- Connects a robot car's steering arm to its front fork, through the plate in which both turn.
- Datum: that plate's underside on the steering axis. The plate is 2 thick, with an 11.25 hole.
- Fork: rim 0.075 below the datum; pocket down to 15.5 below it, 11.2 round, with a flat 4.3 ahead of the axis. Screw holes come through from the front at 6.5 and 12 below, for 2.2 mm tapping screws 9.5 long; the fork's front face is 7.2 ahead.
- Steering arm: 2 thick, underside 19 above the datum. Holes of 2.3 for the same screws lie 3 ahead and 3 behind, holes of 2.5 lie 4.3 to each side. It must not slip round.
- Neck plates stand 16 apart beside the plate.
- Loads: 4,500 N mm of bending at the plate when the car hits a wall; 200 N mm of steering torque.
- 400 needed a year.

Bending at the plate rules this piece. The spigot is 11 thick with a flat 4.2 from its axis, which leaves a section modulus of about 110 mm³. If it took the whole 4,500 N mm, that would be 41 MPa. Its shoulder and the fork's rim take part of it. PLA bears some 45 MPa along its layers, so the stem is printed solid and lying down, and a wall test has to confirm it.

The flat keys the spigot to the fork, and two 1.8 pilot holes in it take the screws. The shoulder starts 0.075 above the plate, which makes 0.15 of end play with the fork's rim. It is 15 across, 12.4 over its flats, so it turns between the neck plates.

On top, two pegs taper from 2.7 to 2, for the screws to draw the arm down onto them. At the root they are 0.2 thicker than the arm's holes, so that the edges of the holes bite into them. Roots only as thick as the holes would, if printed 0.1 thin, leave the arm 0.7° of play each way; printed that thin, these still bite by 0.05 all round.

CAD program (CadQuery, mm):

```python
"""Stem. z runs up the steering axis from the front wheel's axle, so the brief's datum lies at z = 72.5; x runs rearward."""

import cadquery as cq

PLATE = 2
SMALL_PILOT = 1.8
SIDES = (-1, 1)  # left, right
BAR_W = 91.5
PIVOT_W = 72.5
SPIGOT_D = 11
SPIGOT_END = 57.5
SPIGOT_FLAT = 4.2
END_PLAY = 0.15
PEG_D, PEG_TIP, PEG_L, STEM_PEGS = 2.7, 2, 1.8, [(0, 4.3 * s) for s in SIDES]  # tapered, for the screws to draw the steering arm down onto them; its holes of 2.5 bite into the roots
FORK_SCREWS, STEM_SCREWS, STEM_D, STEM_FLATS = (60.5, 66), (-3, 3), 15, 12.4


def spigot_sketch(play):
    """The stem's spigot: it turns in the pivot plate, and its flat keys it to the fork."""
    return (
        cq.Sketch()
        .circle(SPIGOT_D / 2 + play)
        .push([(-SPIGOT_FLAT - play - SPIGOT_D / 2, 0)])
        .rect(SPIGOT_D, SPIGOT_D, mode="s")
        .reset()
    )


shoulder = PIVOT_W + PLATE + END_PLAY / 2
stem = (
    cq.Workplane("XY", origin=(0, 0, shoulder))
    .placeSketch(cq.Sketch().circle(STEM_D / 2).rect(STEM_FLATS, STEM_FLATS, mode="i"))
    .extrude(BAR_W - shoulder)
)
spigot = (
    cq.Workplane("XY", origin=(0, 0, SPIGOT_END))
    .placeSketch(spigot_sketch(0))
    .extrude(shoulder - SPIGOT_END)
    .faces("<Z")
    .edges()
    .chamfer(0.8)  # lead-in
)
peg = cq.Solid.makeCone(PEG_D / 2, PEG_TIP / 2, PEG_L)
pegs = (
    cq.Workplane("XY", origin=(0, 0, BAR_W))
    .pushPoints(STEM_PEGS)
    .eachpoint(lambda loc: peg.moved(loc))
)
stem_holes = (
    cq.Workplane("XY", origin=(0, 0, BAR_W))
    .pushPoints([(u, 0) for u in STEM_SCREWS])
    .circle(SMALL_PILOT / 2)
    .extrude(-9)
)
fork_holes = (
    cq.Workplane("YZ", origin=(-SPIGOT_FLAT, 0, 0))
    .pushPoints([(0, w) for w in FORK_SCREWS])
    .circle(SMALL_PILOT / 2)
    .extrude(7.5)
)

result = stem.union(spigot).union(pegs).cut(stem_holes).cut(fork_holes)
```
